Design the small badge that decorates the plain oak front of a coffee mill, above its drawer. Two black round-head nails hold it, 23 mm apart on a level line. Each is 1.2 mm thick and 8 mm long under a 2.4 mm head, and the oak behind is 8 mm thick, so the points must not come through. Measured from the midpoint between the nails, there is 16 mm free above and 22 mm below, and 50 mm to either side. It carries no load beyond a wiping cloth, in a dry kitchen with greasy fingers about. The yearly need is 10,000.

With no load to carry, the badge only needs to look finished and keep the nails from coming through the oak. It is an oval, 29 x 16.5 mm, which leaves metal all round two nails 23 mm apart.

The field is 1.4 mm thick, so the nails enter the oak by 6.6 mm and stop 1.4 mm short of its back. A rim 1.2 mm wide stands 0.6 mm above the field and frames it. The nail heads fit inside the rim.

Zinc die casting gives the rim and both 1.4 mm nail holes in one shot, with 0.2 mm of play on the nails. The castings are tumbled to take off the flash and lacquered black all over, since no face has to stay bare.

The part in FreeCAD (millimetres):

```python
"""Badge."""

import FreeCAD as App
import Part
from FreeCAD import Vector

BADGE_W = 29
BADGE_H = 16.5
BADGE_T = 1.4
BADGE_PIN_X = 11.5


def elliptic_plate(rx, ry, z, height):
    edge = Part.Ellipse(Vector(0, 0, 0), rx, ry).toShape()
    face = Part.Face(Part.Wire([edge]))
    face.translate(Vector(0, 0, z))
    return face.extrude(Vector(0, 0, height))


badge = elliptic_plate(BADGE_W / 2, BADGE_H / 2, 0, BADGE_T + 0.6)

recess = elliptic_plate(BADGE_W / 2 - 1.2, BADGE_H / 2 - 1.2, BADGE_T, 0.6)

pin_holes = [
    Part.makeCylinder(0.7, BADGE_T + 0.6, Vector(x, 0, 0))
    for x in (-BADGE_PIN_X, BADGE_PIN_X)
]

result = badge.cut(recess).cut(pin_holes)
Part.show(result)
```
